One screw holds down the rear of a toy airplane's foam wing, and it needs a seat that doesn't sink in. Measure heights from the top of the plastic anchor in the fuselage, a flat ring 4 mm across with a pilot hole for the screw. The wing's foam starts 0.3 mm above that ring, and its upper skin lies at about 5 mm.

The screw is a 1.7 × 10 mm tapping screw with a 3.2 mm head, driven from above; it wants about 5 mm in the anchor. By hand it gets tightened to some 78 N, while the wing's lift pulls here with only 0.4 N. Your piece stays in the wing when the wing comes off. 100,000 a year, as light as it can sensibly be.

Tightening is the load that matters: 78 N against 0.4 N in flight. So the piece is a flanged sleeve that stands on the anchor, moulded in ABS.

The sleeve is 4.9 mm long overall. The screw's head then pulls on solid plastic down to the anchor, and 5.1 mm of the screw is left to bite. The top lies about level with the wing's skin. The sleeve is 4.4 mm across at the top with a 2 mm clearance hole, and its slight draft lets it leave the mould and slip into the foam.

A flange 6.6 mm across and 1.2 mm thick holds the wing down. Its ring outside the sleeve is about 19 mm², so 0.4 N of lift presses on the foam with only 0.02 MPa. A larger flange would only add mass. The sleeve slips out of the foam as easily as in, so a contact cement for polypropylene foam goes under the flange and keeps the piece in the wing.

The model, in OpenSCAD:

```openscad
/*
Wing washer.

z = 0 is its top face, 4.9 mm above the anchor's top, and the sleeve points down.
WING_HEAD_Z and ANCHOR_Z are the heights of those two faces above the airplane's belly.
*/

$fn = 96;

WALL = 1.2;  // of the ABS mouldings
DRAFT = 0.7;
CLEAR_D = 2;
BOSS_D = 4.4;
WING_HEAD_Z = 39.2;
WASHER_D = 6.6;
ANCHOR_Z = 34.3;

eps = 0.01;

// A drafted boss, down from the present place.
module post(diameter, height) {
    tip = diameter / 2 - height * tan(DRAFT);
    translate([0, 0, -height])
        cylinder(h = height, r1 = tip, r2 = diameter / 2);
}

module washer() {
    length = WING_HEAD_Z - ANCHOR_Z;
    difference() {
        union() {
            translate([0, 0, -WALL])
                cylinder(h = WALL, d = WASHER_D);
            post(BOSS_D, length);
        }
        translate([0, 0, -length - eps])
            cylinder(h = length + 2 * eps, d = CLEAR_D);
    }
}

washer();
```
